The motor drivers of a small electric vehicle sit in the lowest tier of a case and need forced air. One side of that tier gets a panel with three fans. Origin: the middle of the opening.

- Opening 340 x 110 in a frame of 20 mm bars.
- The panel lies on four corner ears, 7.2 inside the frame's outer face, with pilot holes for 2.9 mm tapping screws at x ±161, y ±46.
- Fans: 92 square and 25 deep, air duct 87 across, four M4 screws on an 82.5 square, 95 g each. They stand on the panel's outer face, at x -100, 0 and 100.
- The fans have their own finger guards.
- Fans and panel should come off together as one unit.
- Indoors, black finish, one a year.

Three fans weigh under 0.3 kg, so the panel is really a mounting plate with as much open area as it can spare. I make it from 3 mm 5052-H32, laser-cut and powder-coated black. It is 339 x 109, 0.5 clear of the frame all round.

Each fan blows through an 86 mm hole. That is 1 less than its duct, so the fan's rim still lies on metal all round while almost none of the flow is blocked. The holes leave webs of 14 between them and 11.5 above and below.

Twelve 4.5 holes take the fans' M4 screws, put in from behind, so the fans are fitted on the bench. Four 3.2 holes in the corners take the tapping screws. They lie outside the end fans and can be reached with the fans on, so the whole unit comes off at once.

The part in OpenSCAD (millimetres):

```openscad
// Fan panel.

$fn = 96;

POST = 20;
PANEL_T = 3;
EAR_HOLE = 19;
STACK_Y = [55, 415];
STACK_LEVELS = [570, 700, 810, 920];
CASE_FAN = 92;
CASE_FAN_HOLES = 82.5;
CASE_FAN_PITCH = 100;
SIDES = [-1, 1];
CLEAR_M4 = 4.5;
PANEL_R = 2;
eps = 0.01;

function corners(a, b, at = [0, 0]) =
    [for (s = SIDES, t = SIDES) at + [s * a / 2, t * b / 2]];

function span(low, high) = high - low - POST;

function panel_screws(width, height) =
    corners(width + POST - 2 * EAR_HOLE, height + POST - 2 * EAR_HOLE);

// Round holes through the panel.
module holes(points, d) {
    for (p = points)
        translate([p[0], p[1], -eps])
            cylinder(d = d, h = PANEL_T + 2 * eps);
}

// A panel for an opening of this size.
module panel(width, height) {
    difference() {
        linear_extrude(PANEL_T)
            offset(r = PANEL_R)
                square([width - 1 - 2 * PANEL_R, height - 1 - 2 * PANEL_R], center = true);
        holes(panel_screws(width, height), 3.2);
    }
}

LOW_TIER = span(STACK_LEVELS[0], STACK_LEVELS[1]);
CASE_FANS = [for (k = [-1, 0, 1]) [k * CASE_FAN_PITCH, 0]];
CASE_FAN_SCREWS = [for (at = CASE_FANS) each corners(CASE_FAN_HOLES, CASE_FAN_HOLES, at)];

difference() {
    panel(span(STACK_Y[0], STACK_Y[1]), LOW_TIER);
    holes(CASE_FANS, CASE_FAN - 6, $fn = 192);
    holes(CASE_FAN_SCREWS, CLEAR_M4);
}
```
